The rear pan is the tail of a delivery robot's welded chassis: it carries the rear suspension and keeps electronics dry in spray, 400 a year. Measured from its rear face, centreline and underside, it meets a 300 mm wide tub with outward top flanges 140 mm ahead, and a cargo box's washers 111.4 mm up, M5 at 30 mm, ±138 mm; two 6 mm suspension plates, 55 and 129 mm ahead, bear on its underside, braced at ±108 mm, and on its sides at ±120 mm. The rear face takes a bumper (M6 at ±63 mm, 69 and 88 mm up, into nuts in a 6 mm plate that is welded inside the wall and to the sides) and a lamp (M4 at ±60 mm, 42 mm up, lead between), while the floor takes a controller (M4, 44 × 100 mm about 40 mm ahead), a 200 W braking resistor (M4, 28 × 120 mm about 100 mm ahead) and M12 cable glands at 92 mm, ±85 mm.

The suspension plates fix the width at 240 mm, and the box fixes the height. A trough folded from one sheet gives floor, sides and rear wall without a tool, so I laser-cut it from 2 mm 5052-H32, which folds to a 2 mm inside radius and welds well. Aluminium also spreads the resistor's 200 W through the floor; a plastic tray could not.

The front end stays open, because the tub's own wall closes it. The top flanges turn outward by 40 mm. That brings their edges to ±160 mm, 10 mm past the tub's sides, so they can be welded to its flanges, and it leaves room for the box's screws at ±138 mm.

The rear wall is a flap between the sides, with relief at the corners that is welded tight later. All holes are cut in the flat. A 12 mm hole in the floor, 20 mm from the rear, takes a drain valve for any water that does get in.

The model, in build123d:

```python
"""Rear pan.

x points forward, y to the robot's left, z up; the origin is on the ground in the middle of the wheelbase,
so the pan's rear face lies at x = -320 and its underside at z = 192.
"""

from build123d import *

WHEELBASE = 456
AXLE_X = WHEELBASE / 2
CLEAR = {3: 3.4, 4: 4.5, 5: 5.5, 6: 6.6}  # clearance holes, ISO 273 medium
BOX_Z = 305
CHASSIS_T, BEND_R, FLANGE_W, PAN_FLANGE_W, FLANGE_SCREW = 2, 2, 26, 40, 18  # the pans' flanges reach the tub's and are welded to them
DECK_WASHER = (12, 6.4, 1.6)
CHASSIS_TOP = BOX_Z - DECK_WASHER[2]
TUB_X, TUB_W, TUB_Z = (-180, 110), 300, 170
REAR_X = -320
PAN_W = 240
PAN_Z = 192
DECK_ROWS = (((-290,), PAN_W), ((-165, -110, 18, 95), TUB_W), ((135,), PAN_W), ((274,), PAN_W + 28))  # a straight driver reaches the box's screws from below, clear of the suspension
DECK_SCREWS = [(x, side * (width / 2 + FLANGE_SCREW)) for xs, width in DECK_ROWS for x in xs for side in (1, -1)]
GLAND_Y = 85
DRIVER_X = (148, -280)
DRIVER_SCREWS = (44, 100)
CHOPPER_X = -220
CHOPPER_SCREWS = (28, 120)
FLOOR_VALVES, FLOOR_VALVE_D = [(-300, -85, PAN_Z), (-165, 0, TUB_Z), (20, -130, TUB_Z), (165, 85, PAN_Z)], 12  # each room of the chassis drains
BRACKET_SCREWS = [(y, z) for y in (-63, 63) for z in (261, 280)]
TAIL_LAMP_Z = 226
TAIL_SCREW_Y = 60
ON_FLOOR = (Align.CENTER, Align.CENTER, Align.MIN)


def grid(width, height):
    return [(x * width / 2, y * height / 2) for x in (-1, 1) for y in (-1, 1)]


def bent_section(points, thickness, radius):
    """The section of a sheet that is bent along these points of its middle line."""
    with BuildLine() as middle:
        FilletPolyline(*points, radius=radius + thickness / 2)
    with BuildSketch() as section:
        trace(middle.edges(), line_width=thickness)
    return section.sketch.clean()


def pan(x0, x1, width, floor, depth, ends, flange=FLANGE_W):
    """A sheet trough along x with outward flanges; `ends` (-1, 1) are closed by flaps."""
    # The chassis' corners and reliefs are welded tight; the weld metal isn't drawn
    t, corner = CHASSIS_T, BEND_R + CHASSIS_T
    side, low, top = (width - t) / 2, floor + t / 2, floor + depth - t / 2
    edge = width / 2 + flange
    with BuildPart() as part:
        middle = [(-edge, top), (-side, top), (-side, low), (side, low), (side, top), (edge, top)]
        extrude(Plane.YZ.offset(x0) * bent_section(middle, t, BEND_R), x1 - x0, dir=(1, 0, 0))
        for end in ends:
            x = x1 if end > 0 else x0
            with Locations((x - end * (corner + t) / 2, 0, floor)):
                Box(corner + t, width, corner + t, align=ON_FLOOR, mode=Mode.SUBTRACT)
            flap = [(x - end * 2 * corner, low), (x - end * t / 2, low), (x - end * t / 2, floor + depth)]
            extrude(Plane.XZ * bent_section(flap, t, BEND_R), width / 2 - corner - 0.5, both=True)
            with Locations((x - end * t / 2, 0, floor + corner + t)):
                Box(t, width - 2 * t - 0.4, depth - corner - t, align=ON_FLOOR)
    return part.part


def upright_holes(x, spots):
    """Places for holes through a wall that stands across the robot at x."""
    return [Pos(x, y, z) * Rot(0, 90, 0) for y, z in spots]


def valve_holes(x0, x1):
    return [valve for valve in FLOOR_VALVES if x0 < valve[0] < x1]


def deck_holes(x0, x1):
    return [(x, y, CHASSIS_TOP) for x, y in DECK_SCREWS if x0 < x < x1]


def axle_pan(x0, x1, end, driver_x):
    with BuildPart() as part:
        add(pan(x0, x1, PAN_W, PAN_Z, CHASSIS_TOP - PAN_Z, (end,), PAN_FLANGE_W))
        with Locations(*valve_holes(x0, x1)):
            Hole(FLOOR_VALVE_D / 2, 3)
        with Locations(*deck_holes(x0, x1)):
            Hole(CLEAR[5] / 2, 3)
        with Locations(*upright_holes(x1 if end > 0 else x0, BRACKET_SCREWS)):
            Hole(CLEAR[6] / 2, 3)
        with Locations((end * AXLE_X, GLAND_Y, PAN_Z), (end * AXLE_X, -GLAND_Y, PAN_Z)):
            Hole(6.1, 3)
        with Locations((driver_x, 0, PAN_Z)), Locations(*grid(*DRIVER_SCREWS)):
            Hole(CLEAR[4] / 2, 3)
    return part.part


with BuildPart() as rear:
    add(axle_pan(REAR_X, TUB_X[0], -1, DRIVER_X[1]))
    with Locations(*upright_holes(REAR_X, [(TAIL_SCREW_Y, TAIL_LAMP_Z + 8), (-TAIL_SCREW_Y, TAIL_LAMP_Z + 8)])):
        Hole(CLEAR[4] / 2, 3)
    with Locations(*upright_holes(REAR_X, [(0, TAIL_LAMP_Z + 8)])):
        Hole(4, 3)
    with Locations((CHOPPER_X, 0, PAN_Z)), Locations(*grid(*CHOPPER_SCREWS)):
        Hole(CLEAR[4] / 2, 3)

result = rear.part
```
